Each end of a harvesting robot's frame rests on two swivel castors, and this piece carries them. It also backs the bumper and the panels. Datum: the middle of its outer end edge; distances run inward from there.

- Castors: centres 85 in and 155 to each side. Their 3 mm plates have 9 mm holes at 80 x 60 (80 across). Up to 1,500 N each, at a wheel that trails 38 from the swivel's axis in any direction.
- An 8 mm frame side plate stands on top, 190 to 198 from the middle on each side.
- A cross sill meets the inner edge at 169.
- Panels 2 mm thick wrap the end: 766 inside, corner radius 48. They are screwed on at 62, 99 and 139 along each side.
- Bumper rail: screws at the middle and 280 to each side; it passes on knocks.
- A sensor with a 16 mm barrel: 84 in, 275 to one side.
- Wet floors; 200 a year.

Castor load sets the thickness. With its wheel turned inward, a castor's 1,500 N acts 39 + 38 = 77 mm from the side plate's middle. Over the 85 mm width of the castor plate, less the two 8 mm holes there, 10 mm of steel sees 100 MPa, under half the 235 at which S235 yields.

The same 10 mm gives the edges enough depth for threads. Three M5 holes in the end edge take the bumper rail, with 2.5 mm of steel above and below each, so a knock goes straight into the plate. Three M4 holes in each side edge hold the panels, with no brackets.

The castor holes are tapped M8 right through. The outer ones lie under the side plates, where no nut would fit. They reach 1 mm past each plate's outer face, where a weld would run into their threads, and once the plate is on, no tap can pass right through. So they are tapped before welding, and the welds on both faces of the plate stop 5 mm short of them. Each gap is 18 mm long, with its middle 55 or 115 mm in. The program notes both the order and the gaps.

The outline is 766 x 169 mm, laser-cut from S235 and welded in. Its two outer corners have a radius of 49, which clears the panel's inside radius of 48. The threads in the edges are cut after welding, so that they line up across the finished frame. The frame is then painted against the wet floors, with its threads plugged. A 16.5 mm hole takes the sensor.

The part in FreeCAD (millimetres):

```python
"""Shelf, drawn as the front one; it carries two castors.

The origin is the robot's middle, level with the shelf's underside. The outer end edge lies at y = -674, and inward is +y.
"""

import FreeCAD as App
import Part
from FreeCAD import Vector

WIDTH, LENGTH, EDGE_DEPTH = 770, 1472, 60  # width over the panels, length over both bumpers, depth of a bumper
END = LENGTH / 2 - EDGE_DEPTH  # outer face of the end panels
CORNER, SKIN = 50, 2
BARREL_PLAY = 0.5
END_PANEL_SCREWS = (575, 612)
SIDE_PANEL_SCREWS = 535
EDGE_SCREWS = (-280, 0, 280)
HEAVY = 10
SHELF_START = 505
RAIL_SENSOR_AT = (275, -590)
CASTORS = [(sx * 155, sy * 589) for sy in (-1, 1) for sx in (-1, 1)]
CASTOR_BOLTS = [(x, y) for x in (-40, 40) for y in (-30, 30)]
PITCH = {2: 0.4, 2.5: 0.45, 3: 0.5, 4: 0.7, 5: 0.8, 6: 1, 8: 1.25, 10: 1.5, 14: 2, 16: 1, 22: 1, 25: 1.5}
TAP_DRILL = {2: 1.6, 2.5: 2.05, 3: 2.5, 4: 3.3, 5: 4.2, 6: 5, 8: 6.8, 10: 8.5}
UP = Vector(0, 0, 1)


def bore(shape, d, depth, at, way=UP):
    """Cut holes of diameter d that start at the points `at` and run along `way`."""
    for point in at:
        shape = shape.cut(Part.makeCylinder(d / 2, depth, point, way))
    return shape


def tapped(shape, m, depth, at, way):
    """Blind threads from the points `at` along `way`, each with its tap drill's run-out."""
    shape = bore(shape, m, depth, at, way)
    return bore(shape, TAP_DRILL[m], depth + 2.5 * PITCH[m], at, way)


def edge_threads(shape, ys, z):
    for s in (-1, 1):
        at = [Vector(s * (WIDTH / 2 - SKIN), y, z) for y in ys]
        shape = tapped(shape, 4, 10, at, Vector(-s, 0, 0))
    return shape


shelf = Part.makeBox(WIDTH - 2 * SKIN, END - SKIN - SHELF_START, HEAVY, Vector(SKIN - WIDTH / 2, SKIN - END, 0))
corners = [e for e in shelf.Edges
           if abs(e.CenterOfMass.z - HEAVY / 2) < 0.01 and abs(e.CenterOfMass.y - (SKIN - END)) < 0.01]
shelf = shelf.makeFillet(CORNER - SKIN + 1, corners)

shelf = bore(shelf, 8, HEAVY, [Vector(cx + x, cy + y, 0) for cx, cy in CASTORS[:2] for x, y in CASTOR_BOLTS])  # M8, tapped before welding; the side plates' welds, on both faces, stop 5 short of the outer ones
shelf = bore(shelf, 16 + BARREL_PLAY, HEAVY, [Vector(*RAIL_SENSOR_AT, 0)])
shelf = edge_threads(shelf, [-y for y in (*END_PANEL_SCREWS, SIDE_PANEL_SCREWS)], HEAVY / 2)
shelf = tapped(shelf, 5, 10, [Vector(x, SKIN - END, HEAVY / 2) for x in EDGE_SCREWS], Vector(0, 1, 0))

result = shelf.removeSplitter()
Part.show(result)
```
